The rear half of a 230 V wall switch is to be designed; 20,000 are needed a year. Datum: the wall's surface and the switch's centre.

It goes into a flush box with a 75 mm opening, 45 mm deep, with fixing screws of 4 mm at x = ±30. An 86 mm square front covers it; four hooks, 5 mm wide, with their outer faces at x = ±36.8 and their middles at y = ±20, must catch behind the wall surface's plane, 2 mm below the front's rim.

Inside lies a 66 mm square power board, its underside 2 mm behind the wall's surface, with screw holes at x and y = ±30.2 for 2.2 mm tapping screws. Two notches in its sides, 12.8 mm wide and centred on y = 0, reach in to x = ±23.6 and leave room for the fixing screws and a wall round them. Under it hangs a warm, potted supply, 33.6 x 57.5 x 22.5 mm, centred at x = -6.2. Two terminals, at (18.5, 26.5) and (28, -16), take wires from behind; their screws face +y and +x. Fixing screws must stay apart from live parts.

Mains inside calls for a flame-retardant insulator, so the box is moulded in PC-ABS V0 with 1.6 mm walls. An 85.4 mm square flange, 2 mm thick, lies on the wall, and the body reaches 26 mm behind it.

The body is 70 mm square at the flange. Deeper down its corners are set in by 8 mm, which forms ledges for the board. Bosses under them take the tapping screws in 1.85 mm holes.

At x = ±30 the side walls curve inward round the fixing screws, which therefore pass outside the live space, through 4.4 mm holes in the flange. Four slots in the flange take the front's hooks, which catch on its rear edge.

The supply gives its heat off through a window in the floor, 0.4 mm larger than it all round. Two more windows run from floor to side wall: wires enter straight from behind, and a screwdriver reaches the terminals from the side. All openings and walls draw along one axis, so the mould needs no slides.

CAD program (FreeCAD, mm):

```python
"""Switch box. z = 0 is its back, 26 mm behind the wall's surface, and +z points into the room."""

import math
import FreeCAD as App
import Part
from FreeCAD import Vector


def away(point, distance, angle):
    return point[0] + distance * math.cos(math.radians(angle)), point[1] + distance * math.sin(math.radians(angle))


PLATE_W = 86
PLATE_Z = 28
SHELL = 1.6
BOX_W, BOX_NOTCH, BOX_LEDGE_Z, BOX_FLANGE_T, FIXING_X, FIXING_HOLE = 70, 8, 24, 2, 30, 4.4
SNAP_X = 36.8
SNAP_Y = (-20, 20)
SNAP_W = 5
SWITCH_SCREWS = [(x, y) for x in (-30.2, 30.2) for y in (-30.2, 30.2)]
MODULE, MODULE_AT = (33.6, 57.5, 22.5), (-6.2, 0)
TERMINALS = [(18.5, 26.5), (28, -16)]  # mains and 24 V; the wires go in from behind, the screws face +y and +x
PILOT = 1.8  # for 2.2 mm tapping screws


def lean(height, draft):
    return abs(height) * math.tan(math.radians(draft))


def outline(x, y, width, length, z, r):
    """A rectangle round (x, y) at the height z, with corners of radius r."""
    a, b = width / 2 - r, length / 2 - r
    corners = [Vector(x + i * a, y + j * b, z) for i, j in ((1, 1), (-1, 1), (-1, -1), (1, -1))]
    if not r:
        return Part.makePolygon(corners + corners[:1])
    arcs = [
        Part.ArcOfCircle(Part.Circle(corner, Vector(0, 0, 1), r), k * math.pi / 2, (k + 1) * math.pi / 2)
        for k, corner in enumerate(corners)
    ]
    edges = []
    for arc, following in zip(arcs, arcs[1:] + arcs[:1]):
        edges.append(arc.toShape())
        edges.append(Part.LineSegment(arc.EndPoint, following.StartPoint).toShape())
    return Part.Wire(edges)


def pad(x, y, width, length, z0, z1, draft=1.0, r=0.0):
    """A block of that size at z0, which narrows by its draft on the way to z1."""
    ends = []
    for z, less in ((z0, 0), (z1, lean(z1 - z0, draft))):
        ends.append(outline(x, y, width - 2 * less, length - 2 * less, z, r - less if r else 0))
    return Part.makeLoft(ends, True, True)


def boss(places, d, z0, z1, draft=1.0):
    """Round bosses, or cored holes, of diameter d at z0, which narrow by their draft on the way to z1."""
    low, high = (d / 2, d / 2 - lean(z1 - z0, draft))[::1 if z1 > z0 else -1]
    feet = [Vector(x, y, min(z0, z1)) for x, y in places]
    if draft:
        return [Part.makeCone(low, high, abs(z1 - z0), foot) for foot in feet]
    return [Part.makeCylinder(d / 2, abs(z1 - z0), foot) for foot in feet]


def bore(places, d, z0, z1):
    return boss(places, d, z0, z1, 0)


def blend(piece, z, r):
    """Rounds the inside corners that lie at the height z."""
    level = [e for e in piece.Edges if all(abs(v.Z - z) < 1e-4 for v in e.Vertexes)]
    return piece.makeFillet(r, level)


def pillar(places, d, floor, tip):
    """Bosses that measure d at their tip."""
    return boss(places, d + 2 * lean(tip - floor, 1), floor, tip)


FLANGE_Z = PLATE_Z - BOX_FLANGE_T
SCALLOP_R = 4.2  # room for the fixing screws
FIXINGS = [(-FIXING_X, 0), (FIXING_X, 0)]


def box_body(wall):
    """The rear box, less wall all round."""
    width, narrow = BOX_W - 2 * wall, BOX_W - 2 * BOX_NOTCH - 2 * wall
    top = PLATE_Z if wall else FLANGE_Z
    grown = 2 * lean(top - FLANGE_Z, 1)
    body = pad(0, 0, width + grown, width + grown, top, BOX_LEDGE_Z - 2 + 2 * bool(wall), 1, 1.5)
    body = body.fuse(pad(0, 0, width + grown, narrow + grown, top, wall, 1, 1.5)).removeSplitter()
    body = body.fuse(pad(0, 0, narrow + grown, width + grown, top, wall, 1, 1.5)).removeSplitter()
    for side in (-1, 1):
        body = body.cut(pad(side * (FIXING_X + 5), 0, 2 * (SCALLOP_R + wall + 5), 2 * (SCALLOP_R + wall), top, 0, -1, SCALLOP_R + wall - 0.1))
    return body.removeSplitter()


TERMINAL_WINDOW, TERMINAL_WINDOW_Z = (11, 14), 23.5  # wide and deep; the top of the slot


def box_windows():
    """The potted module stands in the floor and sheds its heat there. Each terminal's wires come straight in through the floor, and its screws are reached from the side."""
    windows = [pad(*MODULE_AT, MODULE[0] + 0.8, MODULE[1] + 0.8, 0, SHELL + 1, 1, 0.8)]
    for place, angle, size in zip(TERMINALS, (90, 0), (TERMINAL_WINDOW, TERMINAL_WINDOW[::-1])):
        windows.append(pad(*away(place, 3, angle), *size, 0, TERMINAL_WINDOW_Z, 1.5, 1.5))
    return windows


box = pad(0, 0, PLATE_W - 0.6, PLATE_W - 0.6, PLATE_Z, FLANGE_Z, 1, 1.5)
box = box.fuse(box_body(0)).removeSplitter()
box = box.multiFuse(pillar(SWITCH_SCREWS, 4.6, BOX_LEDGE_Z - 2, BOX_LEDGE_Z - 8.2)).removeSplitter()
box = box.cut(box_body(SHELL)).removeSplitter()
box = blend(box, SHELL, 0.6)

cuts = boss(SWITCH_SCREWS, PILOT + 0.05, BOX_LEDGE_Z, BOX_LEDGE_Z - 7, 0.5)
cuts += bore(FIXINGS, FIXING_HOLE, FLANGE_Z, PLATE_Z)
for side in (-1, 1):
    for y in SNAP_Y:
        cuts.append(pad(side * (SNAP_X - 1.1), y, 2.4, SNAP_W + 0.3, FLANGE_Z, PLATE_Z, -1))
cuts += box_windows()
for tool in cuts:
    box = box.cut(tool)

result = box.removeSplitter()
Part.show(result)
```
